Four posts join the welded steel frame of a 210 kg unmanned helicopter to its landing gear. Each hangs from the underside of a 20 mm square frame tube with a 1.2 mm wall, passes a 34 mm round opening in a body panel, and ends 80 mm below the tube on the flat top of a 15 mm aluminium leg plate, which has an 11 mm hole for an M10 screw from below and must come off in the field. A level landing at 2 g pushes a post up with as much as 1.13 kN, drags it sideways with about half of that and, as the leg's foot stands 161 mm fore or aft of the post, bends it with up to 182 N m; 80 are needed a year, for use outdoors.

The post has to become part of a steel frame at one end and take a screw at the other. S355 round bar does both: it welds to the tube through a saddle of the same steel, and a sawn length needs only one drilled and tapped hole.

The 80 mm between tube and leg plate are 72 mm of bar and 8 mm of saddle. A diameter of 25 mm leaves 4.5 mm all round in the panel's opening. The offset foot bends the post with up to 182 N m and the side drag, square to that, with 41 N m at the bar's weld; together that is 122 MPa on 1,534 mm³, well within S355. The lower face counts too: around the plate's 11 mm hole it leaves a ring of 396 mm² that the screw can clamp the soft aluminium against.

The M10 thread is 24 mm deep, more than twice its diameter, so the screw fails before the thread does. At the top the tube is the weak spot. Its two 1.2 mm side walls meet a bare bar over only 15 mm each, and even at full yield, with 3 mm of spread at each end, they take about 94 N m of the 182: such a post can tear or crush the tube in a 2 g landing. So the bar is welded all round to an 8 mm S355 saddle, 35 mm wide and 60 mm long, which is welded along both sides of the tube. On the inner side a cross tube of the frame takes up the middle 20 mm, and the weld runs in two lengths of 20 mm beside it. Even if the cross tube carries nothing, the walls then see about 190 MPa: 129 from the offset foot, 50 from the side drag's 45 N m at the tube and 9 from the push. The saddle's width leaves 5 mm on each side of the bar for its weld, and 7.5 mm on each side of the tube.

CAD program (build123d, mm):

```python
"""Leg post with its saddle. Its tapped lower face, on the leg plate, is at z = 0; the saddle's top, at the frame tube, is at z = 80. The tube runs along x."""

from collections import namedtuple
from build123d import *

X, Y, Z = Vector(1, 0, 0), Vector(0, 1, 0), Vector(0, 0, 1)
TUBE = 20
LOW_Z = 530
ARCH_TOP = 440
RACK_TOP = 395
Hole = namedtuple("Hole", "at along d depth kind", defaults=["drill"])  # kind: drill, ream, tap (blind) or tap through
THREAD_PITCH = {3: 0.5, 4: 0.7, 5: 0.8, 6: 1, 8: 1.25, 10: 1.5, 12: 1.75, 14: 2}


def spot(origin, axis=Z, across=None):
    """The place whose z runs along axis, and whose x points across."""
    axis = Vector(axis).normalized()
    across = Vector(across) if across is not None else X if abs(axis.X) < 0.9 else Y
    return Plane(Vector(origin), (across - axis * across.dot(axis)).normalized(), axis).location


def bore(holes):
    cutters = []
    for h in holes:
        plane = Plane(spot(Vector(h.at) - Vector(h.along).normalized(), h.along))
        cutter = Solid.make_cylinder(h.d / 2, h.depth + 1, plane)
        if h.kind == "tap":
            cutter += Solid.make_cylinder((h.d - THREAD_PITCH[h.d]) / 2, h.depth + 1 + 2 * THREAD_PITCH[h.d], plane)
        cutters.append(cutter)
    add(cutters, mode=Mode.SUBTRACT)


LAP = 4.5
FLOOR_Z = 456
BARS = {"Leg post": (25, LOW_Z - TUBE / 2 - ARCH_TOP, 10, 24), "Belly post": (14, LOW_Z - TUBE / 2 - FLOOR_Z - LAP, 5, 16), "Rack post": (12, LOW_Z - TUBE / 2 - RACK_TOP, 6, 16)}
BAR_HOLES = {name: [Hole((0, 0, 0), Z, d, deep, "tap")] for name, (*_, d, deep) in BARS.items()}
SADDLE = (60, 35, 8)  # along the tube, across it, thickness: spreads the post's bending along the tube's thin walls
name = "Leg post"

d, length, *_ = BARS[name]
with BuildPart() as bar:
    with BuildSketch():
        Circle(d / 2)
    extrude(amount=length - SADDLE[2])
    with Locations((0, 0, length - SADDLE[2] / 2)):
        Box(*SADDLE)  # welded to the bar all round
    bore(BAR_HOLES[name])

result = bar.part
```
